An electronics cover on a drone is lowered over a board whose cables are already connected. At each of its two ends this leaves an opening that must be closed against spray and dust, round the cables.

The opening is 44 mm wide and 12.6 mm high in a 2 mm wall, and open at its lower edge, where the cover meets a flat tray. From the middle of that lower edge, three cables of 3 mm diameter pass at 14.5, -2.5 and -16.5 mm across, all 8.6 mm up. Their plugs are too big to thread through anything tight.

The closure should stay on the cover when it is lifted for service. It sees sun, rain and -20 to +50 °C. We need 300 a year.

The plugs can't pass a tight hole, so the seal has to open for the cables. I make it a flat rubber plate with a slit under each hole. Bonded into the cover's opening, it comes down with the cover, and the cables ride up the slits into their holes.

The plate fills the opening's width, 44 mm, and is as thick as the wall, 2 mm, so it is flush on both sides. It is 12.9 mm high, 0.3 mm more than the opening, so that the tray presses on its lower edge; the rubber then spreads sideways and pushes the slits shut. The holes are 2.8 mm, 0.2 mm less than the cables, and grip them. The slits are plain cuts with no width and run straight down to the lower edge. The program draws them 0.01 mm wide, only to show them.

A plate of the opening's own height, with holes of the cables' own size, would be squeezed neither at the tray nor round the cables. Slits 0.4 mm wide would leave a gap of 0.4 x 7.1 mm open to spray and dust under each cable.

EPDM stands sun and ozone, and stays soft at -20 °C. The plate's outline and holes are cut from sheet on the laser, without a die. The slits are cut with a blade, which takes no rubber away.

CAD program (FreeCAD, mm):

```python
"""Port seal."""

import math
import FreeCAD as App
import Part
from FreeCAD import Vector

CASE_WALL = 2
FC_T = 1.6
FC_LIFT = 5
PORT_Y = (14.5, -2.5, -16.5)
LEAD_HOLE_D, SQUEEZE = 2.8, 0.3  # grips a 3 mm lead; past the opening's lower edge, for the tray to press on
SLIT = 0.01  # a blade's cut, which has no width; drawn only to show it

CASE_PORT, PORT_Z = (44, FC_LIFT + FC_T + 6), FC_LIFT + FC_T + 2  # the plugs' opening in each end, width and height; the leads' level


def make_port_seal():
    """Fills an opening of the case and lifts with it; its slits go down over the leads once these are plugged in. X runs across the opening and Y up, from the middle of its lower edge"""
    r = LEAD_HOLE_D / 2
    slit_top = PORT_Z - math.sqrt(r**2 - (SLIT / 2) ** 2)  # where a slit meets its hole
    corner = Vector(-CASE_PORT[0] / 2, -SQUEEZE, 0)
    start = corner
    edges = []
    for y in sorted(PORT_Y):
        left, right = y - SLIT / 2, y + SLIT / 2
        foot = Vector(left, -SQUEEZE, 0)
        hole_start, hole_end = Vector(left, slit_top, 0), Vector(right, slit_top, 0)
        end = Vector(right, -SQUEEZE, 0)
        edges += [
            Part.LineSegment(start, foot).toShape(),
            Part.LineSegment(foot, hole_start).toShape(),
            Part.Arc(hole_start, Vector(y, PORT_Z + r, 0), hole_end).toShape(),
            Part.LineSegment(hole_end, end).toShape(),
        ]
        start = end
    edges += Part.makePolygon([
        start,
        Vector(CASE_PORT[0] / 2, -SQUEEZE, 0),
        Vector(CASE_PORT[0] / 2, CASE_PORT[1], 0),
        Vector(-CASE_PORT[0] / 2, CASE_PORT[1], 0),
        corner,
    ]).Edges
    return Part.Face(Part.Wire(edges)).extrude(Vector(0, 0, CASE_WALL))


result = make_port_seal()
Part.show(result)
```
